The rail of a cane controller is a carbon-fibre tube, 10 mm square outside with an 8 mm round bore, so its walls are only 1 mm thick at the flats. Its first 40 mm are squeezed in a screwed clamp, and 20 N from the hand at full reach, 800 mm beyond the clamp, bends it there with 16 N m. The root must be backed from inside so that the clamp can't crush it. An M3 screw also crosses the rail through a 3.2 mm hole, 11 mm from the end, and has to lock rail and backing lengthwise. Three a year.

What the thin walls lack is support from within, so I bond a tube into the bore. Drawn aluminium tube of 7.94 mm leaves 0.03 mm all round for the glue. It needs only sawing and one cross hole.

A wall of 1.2 mm is thicker than the carbon at its thinnest. A solid bar would support it too, but weighs 8 g where the tube weighs 4 g.

The length is 60 mm. That fills the 40 mm under the clamp and runs 20 mm beyond, so the backing doesn't stop at the clamp's edge, where squeeze and bending meet. The 3.2 mm hole goes through both walls 11 mm from the end, in line with the rail's own. The M3 screw then holds the tube as well as the rail, even if the glue lets go.

The model, in CadQuery:

```python
"""Root plug."""

import cadquery as cq

RAIL_FROM = -14
ROOT_PLUG = (7.94, 1.2, 60)
CROSS_X, CROSS_HOLE = -3, 3.2  # a screw in the clamp's lower flank passes through rail and tube, behind the bending load


def sleeve(outer, bore, length):
    return cq.Workplane("XY").circle(outer / 2).circle(bore / 2).extrude(length)


PLUG_CROSS_HOLE = (0, 0, CROSS_X - RAIL_FROM)

plug = sleeve(ROOT_PLUG[0], ROOT_PLUG[0] - 2 * ROOT_PLUG[1], ROOT_PLUG[2]).cut(
    cq.Workplane("XZ", origin=PLUG_CROSS_HOLE).circle(CROSS_HOLE / 2).extrude(ROOT_PLUG[0], both=True)
)

result = plug
```
